A lift-out strainer basket stands in a coolant tank and catches chips from 100 l/min of emulsion; this part is its floor and outer long side. Heights count from the tank's floor, widths from the basket's centre line. Two end plates, 130 mm wide, stand 397 mm apart. The inner long side is a separate 1 mm plate with its outer face at 65 mm and its lower edge at 19 mm; coolant enters through it at 119 mm. The tank overflows at 165 mm, and the screen need go no higher. Particles over 1.5 mm must stay in, at least 4.5 litres of them below the inlet, and the floor must drain too. 200 a year are needed.

Paint would narrow fine slots, so I use bare stainless 304, 1 mm thick. The slots are punched with a cluster tool, and the sheet is then bent twice.

The floor lies 15 mm above the tank's, so coolant can leave downward. The side rises from there to 165 mm. Below the inlet that holds 128 x 397 x 103 mm = 5.2 litres.

Slots are 1.2 x 40 mm at a pitch of 3.5 mm: three rows of 105 in the side and two in the floor. The 420 slots below the inlet open 202 cm², so 100 l/min passes at 0.08 m/s when they are clean, which leaves much in reserve as they clog.

Toward the inner side the floor turns up 20 mm. The separate plate laps this edge by 16 mm, which gives the thin sheets a flat joint for welding.

CAD program (CadQuery, mm):

```python
"""Basket screen. Floor and outer side of the strainer basket, which lifts straight out of the tank. It holds 5 litres below its inlet. The tank's floor is at z = 140."""

import cadquery as cq

OVERFLOW_Z = 305
SCREEN_T = 1
SLOT_W = 1.2
SLOT_L = 40
SLOT_PITCH = 3.5
SLOT_ROWS = 3
SLOT_ROW_PITCH = 46
BASKET_SLOTS = 105
BASKET_L = 400
BASKET_W = 130
BASKET_FLOOR = 155
BASKET_END_T = 1.5
BASKET_LAP = (4, 20)

half = BASKET_W / 2
lap_x = half - SCREEN_T
lap_top = BASKET_FLOOR + BASKET_LAP[1]
bend = 2 * SCREEN_T  # outside radius; the inside radius is one thickness

# The section of the folded sheet: down the outer face, then back along the inner one
screen = (
    cq.Workplane("XZ")
    .moveTo(-half, OVERFLOW_Z)
    .lineTo(-half, BASKET_FLOOR + bend)
    .tangentArcPoint((bend, -bend))
    .lineTo(lap_x - bend, BASKET_FLOOR)
    .tangentArcPoint((bend, bend))
    .lineTo(lap_x, lap_top)
    .lineTo(lap_x - SCREEN_T, lap_top)
    .lineTo(lap_x - SCREEN_T, BASKET_FLOOR + bend)
    .tangentArcPoint((-SCREEN_T, -SCREEN_T))
    .lineTo(bend - half, BASKET_FLOOR + SCREEN_T)
    .tangentArcPoint((-SCREEN_T, SCREEN_T))
    .lineTo(SCREEN_T - half, OVERFLOW_Z)
    .close()
    .extrude(BASKET_L / 2 - BASKET_END_T, both=True)
)

side_slots = (
    cq.Workplane("YZ", origin=(-half, 0, (BASKET_FLOOR + OVERFLOW_Z) / 2))
    .rarray(SLOT_PITCH, SLOT_ROW_PITCH, BASKET_SLOTS, SLOT_ROWS)
    .rect(SLOT_W, SLOT_L)
    .extrude(SCREEN_T)
)
floor_slots = (
    cq.Workplane("XY", origin=(0, 0, BASKET_FLOOR))
    .rarray(SLOT_ROW_PITCH, SLOT_PITCH, 2, BASKET_SLOTS)
    .rect(SLOT_L, SLOT_W)
    .extrude(SCREEN_T)
)

result = screen.cut(side_slots).cut(floor_slots)
```
